A camera gimbal of 1.1 kg hangs ahead of the screws that hold it to a drone's belly, and this part bridges the distance. From the gimbal's vertical axis (x forward), the four M3 screws are at x = -62 and -92, y = ±20, on spacers. Four rubber dampers at (±34, ±42) have 9 mm necks that grip a 2.5 mm edge. The gimbal's leads come down at (-77, 0) from a 12 mm hole, and a cable tie needs an anchor at (-80, -23). Count on 3 g in landing, rain, and 10,000 pieces a year.

All the fixings lie in one plane, and the dampers want a 2.5 mm edge, so a flat stamping in 2.5 mm aluminium 5052-H32 is enough. It is powder coated against the weather.

The outline is a 108 mm wide frame round the dampers that narrows to a 58 mm tail under the screws, 147 mm long in all. The critical section is at the front screws. At 3 g the gimbal weighs 32 N and acts 62 mm ahead, which makes 2 N m. About 38 mm of width remain there beside window and holes, so the stress is close to 50 MPa, well under the alloy's yield.

A window of 41 × 22 mm in the tail lets the leads through. A larger one, 70 × 62 mm, takes out metal between the dampers and, with its corners rounded to 10 mm, leaves 8.3 mm beside each damper's hole. Screw and tie holes are all 3.4 mm.

CAD program (CadQuery, mm):

```python
"""Gimbal bracket."""

import cadquery as cq

BALL_X = 154
TIE_HOLE = 3.4
TIE_INSET = 6
BRACKET_TIE_X = 74
BRACKET_SCREWS = [(x, sy * 20) for x in (62, 92) for sy in (1, -1)]
BRACKET_HALF = 29
SHEET = 2.5
DAMPERS = [(sx * 34, sy * 42) for sx in (1, -1) for sy in (1, -1)]
DAMPER_NECK = 9


def both(half):
    """A whole outline, anticlockwise, from its left half."""
    return [*half, *[(x, -y, r) for x, y, r in reversed(half)]]


def oblong(x0, x1, y0, y1, r):
    """A window through the sheet, with rounded corners."""
    return (
        cq.Workplane("XY")
        .center((x0 + x1) / 2, (y0 + y1) / 2)
        .rect(x1 - x0, y1 - y0)
        .extrude(SHEET)
        .edges("|Z")
        .fillet(r)
    )


def centred(length, width, r):
    return oblong(-length / 2, length / 2, -width / 2, width / 2, r)


DAMPER_X, DAMPER_Y = DAMPERS[0]
BRACKET = both([
    (DAMPER_X + 12, DAMPER_Y + 12, 11),
    (-DAMPER_X - 9, DAMPER_Y + 12, 11),
    (BRACKET_SCREWS[2][0] - BALL_X - 4, BRACKET_HALF, 10),
    (BRACKET_SCREWS[0][0] - BALL_X - 9, BRACKET_HALF, 8),
])

# Sheet outline, each corner (x, y, radius) rounded
bracket = cq.Workplane("XY").polyline([(x, y) for x, y, _ in BRACKET]).close().extrude(SHEET)
for x, y, r in BRACKET:
    bracket = bracket.edges(cq.selectors.NearestToPointSelector((x, y, SHEET / 2))).fillet(r)

# Windows
bracket = bracket.cut(centred(2 * DAMPER_X + 2, 2 * DAMPER_Y - 22, 10))
bracket = bracket.cut(oblong(BRACKET_SCREWS[0][0] - BALL_X + 3, -DAMPER_X - 14, -11, 11, 6))

# Damper, screw and tie holes
result = (
    bracket.faces(">Z")
    .workplane(origin=(0, 0, 0))
    .pushPoints(DAMPERS)
    .hole(DAMPER_NECK)
    .pushPoints([(x - BALL_X, y) for x, y in BRACKET_SCREWS])
    .hole(3.4)
    .pushPoints([(BRACKET_TIE_X - BALL_X, TIE_INSET - BRACKET_HALF)])
    .hole(TIE_HOLE)
)
```
